This cover closes the back of an air cylinder and centres the whole unit on a robot flange. Datum: the face in the housing on which it seats.
- In front: a 102 mm register, 4 mm deep. The piston stops at +4. An O-ring lies round the register, in a groove of the housing 106 mm across.
- A 4 mm airway enters the register's front edge from one side and must stay open.
- Behind: the robot flange, its face at -4, which the cover must not touch, with an 80 mm centring recess more than 6 mm deep.
- Round it: six M10 screws in 11 mm holes on a 125 mm circle, at 30° and every 60°; a 10 mm dowel on the same circle at 0°.
- Tapped M5 holes on 113.2 mm at 60, 120, 240 and 300°.
- A spring, 36 mm across, is 27 mm long with the piston back; the piston's pocket takes 16.5 mm.
- 7 bar; 300 a year.

Two round fits have to share an axis, the 102 mm register and the 80 mm robot pilot, so both are turned in one chucking from 7075-T6; the outline is then milled.

The flange is 3.8 mm thick in a 4 mm space. It stays 0.2 mm off the robot, which leaves the M5 screws to carry all the air load: 8,825 mm² x 0.7 = 6.2 kN, about 1.7 kN each with the spring. They are countersunk, because nothing may stand out behind.

The outline is a hexagon about 110.6 mm across flats, which passes between the robot screws. The corners at 0° and 180° are cut off; a full corner would cover the dowel.

The spring needs 27 - 16.5 = 10.5 mm of pocket. The pilot's 6 mm gives the depth for it and leaves a 3.5 mm floor. A shallow bevel on the front rim keeps the airway open.

CAD program (build123d, mm):

```python
"""Rear cover."""

from collections import namedtuple
from math import cos, radians, sin, tan
from build123d import *

UP = (0, 0, 1)
DOWN = (0, 0, -1)
BELOW = (Align.CENTER, Align.CENTER, Align.MAX)
Tap = namedtuple("Tap", "d pitch core depth drilled")
Bore = namedtuple("Bore", "d depth")


def circle_of(d, angles, z=0):
    return [(d / 2 * cos(radians(a)), d / 2 * sin(radians(a)), z) for a in angles]


Half = namedtuple("Half", "index hand thick side_row vacuum_t vacuum_row pilot_rows signal_t signal_reach signal_row socket_row room_x")
MASTER = Half(0, 1, 55, 5.5, 54, 27, (42, 14), 45, 31, 5.5, 28, -5)
PLAY = 0.05
ISO_PILOT = 80
ISO_PILOT_H = 6
COVER_AF, COVER_R, COVER_DEPTH, COVER_T = 111, 6.5, 4, 3.8  # a hexagon between the robot's bolts, less two corners
COVER_REGISTER = Bore(102, 4)
COVER_Z = COVER_DEPTH - MASTER.thick
COVER_X = COVER_AF / 2 - COVER_R
COVER_CIRCLE, COVER_TAP, COVER_SCREW_HEAD = 2 * COVER_X / cos(radians(30)), Tap(5, 0.8, 4.2, 10, 12), 11.2
COVER_SCREWS = circle_of(COVER_CIRCLE, (60, 120, 240, 300), COVER_Z)
COVER_Y = (COVER_CIRCLE / 2 - COVER_X) * tan(radians(60))
COVER_CORNERS = [(s * p[0], s * p[1]) for s in (1, -1) for p in ((COVER_X, COVER_Y), *COVER_SCREWS[:2], (-COVER_X, COVER_Y))]
COVER_WELL = Bore(37, 10.5)
CLEAR = {2.5: 2.7, 3: 3.4, 4: 4.5, 5: 5.5, 6: 6.6}
LID_GAP = 0.4


def at_z(points, z):
    return [(p[0], p[1], z) for p in points]


def mouths(points, way=UP):
    return Locations(*[Plane(p, z_dir=way) for p in points])


def counterbore(d, depth):
    Cylinder(d / 2, depth, align=BELOW, mode=Mode.SUBTRACT)


def turned(profile):
    """A solid of revolution about z, from (diameter, z) corners."""
    with BuildPart() as part:
        with BuildSketch(Plane.XZ):
            Polygon(*[(d / 2, z) for d, z in profile], align=None)
        revolve(axis=Axis.Z)
    return part.part


def cover_shape(gap=0, z=0):
    with BuildSketch(Plane.XY.offset(z)) as sketch:
        Polygon(*COVER_CORNERS, align=None)
        offset(amount=COVER_R - gap / 2)
    return sketch.sketch


def bar(outline):
    """An outline from top to bottom, closed along the axis."""
    return turned([(0, outline[0][1]), *outline, (0, outline[-1][1])])


def cover_outline():
    spigot, rim, pilot, end = COVER_REGISTER.d - 2 * PLAY, COVER_CIRCLE + 2 * COVER_R, ISO_PILOT - 0.02, -COVER_DEPTH - ISO_PILOT_H
    return [(spigot - 12, COVER_REGISTER.depth), (spigot, COVER_REGISTER.depth - 1.3), (spigot, 0), (rim, 0), (rim, -COVER_T),  # the bevel clears the lock airway
            (pilot, -COVER_T), (pilot, end + 0.5), (pilot - 1, end)]


with BuildPart() as part:
    add(bar(cover_outline()))
    extrude(cover_shape(LID_GAP), MASTER.thick, both=True, mode=Mode.INTERSECT)
    with mouths([(0, 0, COVER_REGISTER.depth)]):
        counterbore(*COVER_WELL)
    with mouths(at_z(COVER_SCREWS, -COVER_T), DOWN):
        CounterSinkHole(CLEAR[COVER_TAP.d] / 2, COVER_SCREW_HEAD / 2, COVER_T, 90)

result = part.part
```
